Gas that gathers at the top of a transformer's relay has to be let out or sampled by hand. Design the screw that does this without coming out of its hole.

Datum is the seat, heights upwards. The gas comes up a 3 mm hole whose mouth is countersunk at 45° to 4 mm. Above it lies a socket, 6.8 mm in bore up to 2.5 and threaded M8 x 1.25 from there to the boss's face at 13. The boss is 19 mm across.

On top, your part takes a sampling hose or a dust cap, each with a female M8 x 1 thread 8 mm deep. It should open fully in two turns with bare fingers and, when shut, hold 0.44 bar without a separate seal. Outdoor use, with oil about. Need: 400 a year.

With no separate seal allowed, the tip is a 45° cone that closes on the countersink, metal on metal. At 0.44 bar the gas pushes on a 4 mm mouth with only 0.6 N, so finger force is enough to hold it. The head's underside is at 13.5, half a millimetre above the boss, so the cone always seats first.

The way out runs inside the screw. A 1.5 mm cross hole at 3.5 mm lies behind the cone, in a 6 mm neck with free space round it, and leads to a 3 mm bore up through the top. Shut, both are cut off. Two turns lift the cone by 2.5 mm, while the M8 thread still holds.

A round head, 15 mm across and 17 long, is big enough for bare fingers. Above it, a 6.5 mm nipple threaded M8 x 1 takes hose or cap. It is turned from brass and chromed, except on cone and threads.

With oil about, a smooth head slips. A pinch of 40 N turns it with 0.3 N m when dry (friction 0.5), but with only 0.06 N m when oily (friction 0.1), so an oily hand may not open what a dry one has shut. The head therefore has a straight knurl along 14 mm of its length: 59 grooves, 0.8 mm apart and 0.3 deep. Even when oily, their 45° flanks hold the skin like a friction of 1.2, so that little more than a third of the pinch need bear on them to reach 0.3 N m again. That is plenty for shutting too: it presses the cone home with some 200 N.

The model, in FreeCAD:

```python
"""Bleed screw."""

import math
import FreeCAD as App
import Part
from FreeCAD import Vector

BLEED_HOLE = 3
BLEED_SEAT = 4
BLEED_D = 15
BLEED_THREAD = (8, 1.25, 5, 13.5)  # d, pitch, start, end: along z, from its tip to its shoulder
BLEED_NIPPLE = (8, 1, 37, 30.5)
BLEED_CROSS_HOLE = 1.5
BLEED_CROSS_Z = 3.5
BLEED_KNURL = (59, 0.3, 15, 29)  # grooves, their depth, and where they begin and end

thread_d, _, thread_start, thread_end = BLEED_THREAD
nipple_d, _, nipple_start, nipple_end = BLEED_NIPPLE

# x, z and the size of the corner's chamfer
BLEED_SCREW = [
    (0, -1, 0),
    (BLEED_SEAT / 2 - 1, -1, 0),
    (BLEED_SEAT / 2 + 1, 1, 0),
    (BLEED_SEAT / 2 + 1, thread_start, 0),
    (thread_d / 2, thread_start, 0.8),
    (thread_d / 2, thread_end, 0),
    (BLEED_D / 2, thread_end, 0.5),
    (BLEED_D / 2, nipple_end, 0.5),
    (nipple_d / 2, nipple_end, 0),
    (nipple_d / 2, nipple_start, 0.7),
    (BLEED_HOLE / 2, nipple_start, 0),
    (BLEED_HOLE / 2, BLEED_CROSS_Z - 1, 0),
    (0, BLEED_CROSS_Z - 1.9, 0),
]


def outline(corners):
    places = [Vector(x, 0, z) for x, z, size in corners]
    points = []
    for i, (x, z, size) in enumerate(corners):
        here = places[i]
        if size:
            for neighbour in (places[i - 1], places[(i + 1) % len(places)]):
                points.append(here + (neighbour - here).normalize() * size)
        else:
            points.append(here)
    return Part.Face(Part.makePolygon(points + points[:1]))


def undercut(thread):
    """The groove that a thread ends in, two pitches wide: its diameter, and where it begins and ends."""
    d, pitch, start, end = thread
    width = math.ceil(4 * pitch) / 2
    diameter = round(d - 1.5 * pitch, 1)
    low, high = sorted((end, end + (width if start > end else -width)))
    return diameter, low, high


def groove(diameter, low, high, mouth):
    """What a groove of this diameter takes from a shaft of less than the diameter mouth."""
    outside = Part.makeCylinder(mouth / 2, high - low, Vector(0, 0, low))
    return outside.cut(Part.makeCylinder(diameter / 2, high - low, Vector(0, 0, low)))


screw = outline(BLEED_SCREW).revolve(Vector(0, 0, 0), Vector(0, 0, 1), 360)
for thread in (BLEED_THREAD, BLEED_NIPPLE):
    screw = screw.cut(groove(*undercut(thread), thread[0] + 1))

# a straight knurl, so that oily fingers can turn the head
grooves, deep, low, high = BLEED_KNURL
floor, outside = BLEED_D / 2 - deep, BLEED_D / 2 + deep
corners = [Vector(floor, 0, low), Vector(outside, -2 * deep, low), Vector(outside, 2 * deep, low)]
notch = Part.Face(Part.makePolygon(corners + corners[:1])).extrude(Vector(0, 0, high - low))
for i in range(grooves):
    notch.Placement = App.Placement(Vector(0, 0, 0), App.Rotation(Vector(0, 0, 1), 360 * (i + 0.5) / grooves))
    screw = screw.cut(notch)

# gas enters behind the cone and leaves along the axis
cross_hole = Part.makeCylinder(BLEED_CROSS_HOLE / 2, BLEED_D, Vector(0, -BLEED_D / 2, BLEED_CROSS_Z), Vector(0, 1, 0))
result = screw.cut(cross_hole)
Part.show(result)
```
